A forearm prosthesis has a battery that swings down into an open bay. This part holds its free end, carries the two contact blades and lets go when a finger pulls it back. Datum: x = 0 at the battery's end face, positive away from it; z = 0 at the bay's floor.

- Pivot: two 3.5 mm seats at x 1.9, z -0.2, 22.6 mm over both.
- Battery: 15 mm high. Its ledge is 17 mm wide, 1.6 mm deep, 13 mm above the floor and undercut 15°.
- At x -5 the battery has a sprung plunger in a 5.4 mm square hole, to be pushed in about 3 mm, and a blade slot 5.5 mm to either side.
- Blades: 0.8 mm thick with 3 mm shanks. The battery pushes them down.
- A spring presses toward the battery with 3.6 N at z 6.5.
- A fixed block behind the latch, from x 4.4 on and from z 0 to 10, stops it both ways.
- Opening swing: 10°, without lifting the battery.
- Floor opening: x -9.1 to 7.5, 15.3 mm wide.
- A pull on the battery must not open it.
- 150 a year.

The difficult requirement is the last but one. The ledge pulls up about 2.6 mm in front of the pivot, which by itself would swing the latch open. I undercut the hook by the ledge's 15°. The slanted force then acts 13 mm above the pivot and draws the latch shut.

The hook reaches 1.4 mm over the ledge. A 10° swing moves it back by about 2.3 mm, so it clears. Its top is bevelled, so that the battery's edge pushes it aside on the way in.

The lever is 2.6 mm thick and 15 mm wide, with 3.2 mm stubs. Its toe lies 2.1 mm under the floor, because it rises as the latch opens and must not lift the battery. Behind the lever, a heel level with the floor meets the block's underside and keeps the latch upright while the bay is empty. A 4 mm square nose stands 3 mm above the floor and pushes the plunger in. Slots of 3.1 x 0.9 mm take the shanks, and the blades' shoulders can rest on the toe.

Hook, nose, stubs and slots in one small piece suit resin printing at 150 a year.

The model, in CadQuery:

```python
"""Latch. Here the battery's end face lies at x = 37.5 and the bay's floor at z = -10."""

import math
import cadquery as cq

BATTERY = (80, 30, 15)
BLADE_PITCH = 11
BLADE_THICK = 0.8
BLADE_SHANK = 3
NOSE_WIDE = 4
NOSE_HIGH = 3
PLUNGER_X = 35
HOOK_WIDE, HOOK_DEEP, HOOK_HIGH, HOOK_PLAY = 17, 1.6, 2, 0.35
HOOK_RAKE = math.tan(math.radians(15))  # hook and ledge are undercut, so that a pull on the battery draws the latch shut
POCKET_DEEP = 10
LATCH_FACE = 37.5  # the battery's end lies here
LATCH_PIVOT = (39.4, -10.2)  # x, z
LATCH_WIDE, LATCH_THICK, LATCH_STUB, LATCH_OVER_STUBS = 15, 2.6, 3.2, 22
LATCH_FOOT = (29, 44.2, 4.5)  # from, to, depth under the floor
TOE_DROP = 2.1  # the toe rises 1.8 as the latch is pulled, and must not lift the battery against the hook
NOSE_X = LATCH_FACE - BATTERY[0] / 2 + PLUNGER_X


def across(d, long, at):
    """A round that lies along y, centred on the point x, z."""
    return cq.Workplane("XZ").moveTo(*at).circle(d / 2).extrude(long / 2, both=True)


front, back, top, floor = LATCH_FACE, LATCH_FACE + LATCH_THICK, BATTERY[2] - POCKET_DEEP, -POCKET_DEEP
toe, heel, sole = *LATCH_FOOT[:2], floor - LATCH_FOOT[2]
beak, catch = front - HOOK_DEEP + 0.2, top - HOOK_HIGH + HOOK_PLAY
barb = catch - (front - beak) * HOOK_RAKE

latch = (
    cq.Workplane("XZ")
    .polyline([(toe, sole), (heel, sole), (heel, floor), (back, floor), (back, top), (front, top), (front, floor - TOE_DROP), (toe, floor - TOE_DROP)])
    .close()
    .extrude(LATCH_WIDE / 2, both=True)
)

# hook, with a lead-in for the battery's edge
hook = (
    cq.Workplane("XZ")
    .polyline([(back, top + 1), (front + 0.2, top + 1), (beak, barb + 0.4), (beak, barb), (front, catch), (back, catch)])
    .close()
    .extrude(HOOK_WIDE / 2 - 0.3, both=True)
)

# nose, which pushes the plunger in
nose = (
    cq.Workplane("XY", origin=(NOSE_X, 0, floor - TOE_DROP))
    .rect(NOSE_WIDE, NOSE_WIDE)
    .extrude(TOE_DROP + NOSE_HIGH)
    .edges("|Z")
    .fillet(0.8)
    .faces(">Z")
    .edges()
    .chamfer(0.5)
)

blades = (
    cq.Workplane("XY", origin=(NOSE_X, 0, floor))
    .pushPoints([(0, y * BLADE_PITCH / 2) for y in (-1, 1)])
    .rect(BLADE_SHANK + 0.1, BLADE_THICK + 0.1)
    .extrude(-LATCH_FOOT[2])
)

result = (
    latch.union(hook)
    .union(nose)
    .union(across(LATCH_STUB, LATCH_OVER_STUBS, LATCH_PIVOT))
    .cut(blades)
)
```
